A cart's wheel gearbox is an oil-filled aluminium case, open on its inboard face. Design the part that closes it and carries the inner ends of two shafts.
- Datum: the output axis and the case's open face; x to the rear, y up.
- The face's outline spans x -86 to 44 and y -45 to 83, with its lower front corner cut away.
- Output shaft at (0, 0) in a 6002 bearing (32 x 9), from 8 mm inside the face to 1 outside. Countershaft at (-42.9, 24.75) in a 6001 (28 x 8), from 8 inside to flush.
- Each shaft needs 0.2 mm of end play.
- The output bearing takes 1.6 kN in bumps.
- The case has an O-ring in its own groove, five M5 threads and two 4 mm dowels.
- Oil must stand 18 above the output axis, and a mechanic must be able to check it through an M10 x 1 plug.
- 300 a year.

Two bearing seats must line up with those in the case, so the cover is milled from 6061 plate and located by the two dowels. At 300 a year a casting tool would not pay.

The plate is 5 mm thick. The bearings reach 8 mm into the case, so a boss of that height, 40 wide, runs from one axis to the other and holds both seats. It leaves 4 mm of metal round the larger bearing. Each seat is 0.2 deeper than its bearing, which gives the end play, and has a 1 mm relief behind the inner ring. The thinnest floor is 2.8 mm.

The O-ring's groove is in the case, so this face stays flat and screws down metal to metal. The ring's squeeze then does not depend on the screws. The plug's hole is centred 23 above the output axis, and its lower edge is at 18: when oil starts to run out, the level is right.

CAD program (build123d, mm):

```python
"""Left gear cover. The origin lies on the output axis, 62 outboard of the case's open face, which is at z = -62; z points outboard."""

import math
from build123d import *

CLEAR = {3: 3.4, 4: 4.5, 5: 5.5, 6: 6.6, 8: 9}
BEARINGS = {"608": (8, 22, 7, 12.5), "6000": (10, 26, 8, 15.1), "6001": (12, 28, 8, 17.1), "6002": (15, 32, 9, 20.4), "6004": (20, 42, 12, 27)}
SPUR_MODULE = 1.5
PINION_TEETH = 18
GEAR_TEETH = 48
SPUR_CENTRES, COUNTER_RISE = SPUR_MODULE * (PINION_TEETH + GEAR_TEETH) / 2, 30
COUNTER = (-SPUR_CENTRES * math.cos(math.radians(COUNTER_RISE)), SPUR_CENTRES * math.sin(math.radians(COUNTER_RISE)))
COVER_BOSS = -54
CASE_DEPTH = 62
CASE_FRONT = -86
CASE_REAR = 44
CASE_BOTTOM = -45
CASE_TOP = 83
COVER_T = 5
COVER_BOSS_W = 40
COVER_SCREWS, COVER_DOWELS = [(34, -34), (-45, -14), (-79, 35), (37, 31), (-25, 77.5)], [(-78, 13), (20, 77)]
DOWEL_D = 4
OIL_LEVEL = 18
PORT_D = 10
LEVEL_PLUG_AT = (22, OIL_LEVEL + PORT_D / 2)
END_PLAY = 0.2
HIGH = (Align.CENTER, Align.CENTER, Align.MAX)


def outline(points, plane=Plane.XY):
    """A sketch through corners (u, v) or (u, v, radius)."""
    with BuildSketch() as sketch:
        with BuildLine():
            Polyline(*[p[:2] for p in points], close=True)
        make_face()
        for u, v, radius in (p for p in points if len(p) == 3):
            fillet(sketch.vertices().sort_by_distance((u, v, 0))[0], radius)
    return plane * sketch.sketch


def half_section(points):
    """A sketch through corners (radius, z), to be turned about Z."""
    return outline(points, Plane.XZ)


CASE_OUTLINE = [(CASE_REAR, CASE_TOP, 3), (CASE_FRONT, CASE_TOP, 6), (CASE_FRONT, 8, 30), (-15, CASE_BOTTOM, 45), (CASE_REAR, CASE_BOTTOM, 12)]
COVER_FACE = -CASE_DEPTH
RELIEF = 1  # room behind a bearing's inner ring


def seat(bearing, mouth, way, play=0.0):
    """The section of a bearing's seat (H7) with its lead-in and the relief behind the inner ring; it opens at z = mouth and runs the given way."""
    r, width = BEARINGS[bearing][1] / 2, BEARINGS[bearing][2] + play
    return half_section([(a, mouth + way * z) for a, z in ((0, 0), (r + 0.4, 0), (r, 0.4), (r, width), (r - 3, width), (r - 3, width + RELIEF), (0, width + RELIEF))])


left = True

with BuildPart() as p:
    extrude(outline(CASE_OUTLINE, Plane.XY.offset(COVER_FACE)), COVER_T, dir=(0, 0, -1))
    with BuildSketch(Plane.XY.offset(COVER_FACE)):
        SlotCenterPoint((COUNTER[0] / 2, COUNTER[1] / 2), COUNTER, COVER_BOSS_W)
    extrude(amount=COVER_BOSS - COVER_FACE)
    for bearing, place in (("6002", (0, 0)), ("6001", COUNTER)):
        with Locations(place):
            add(revolve(seat(bearing, COVER_BOSS, -1, END_PLAY), Axis.Z, mode=Mode.PRIVATE), mode=Mode.SUBTRACT)
    for places, diameter in ((COVER_SCREWS, CLEAR[5]), (COVER_DOWELS, DOWEL_D + 0.03), ([LEVEL_PLUG_AT], PORT_D)):
        with Locations(*[(x, y, COVER_FACE) for x, y in places]):
            Cylinder(diameter / 2, COVER_T, align=HIGH, mode=Mode.SUBTRACT)
    if not left:
        mirror(about=Plane.YZ, mode=Mode.REPLACE)

result = p.part
```
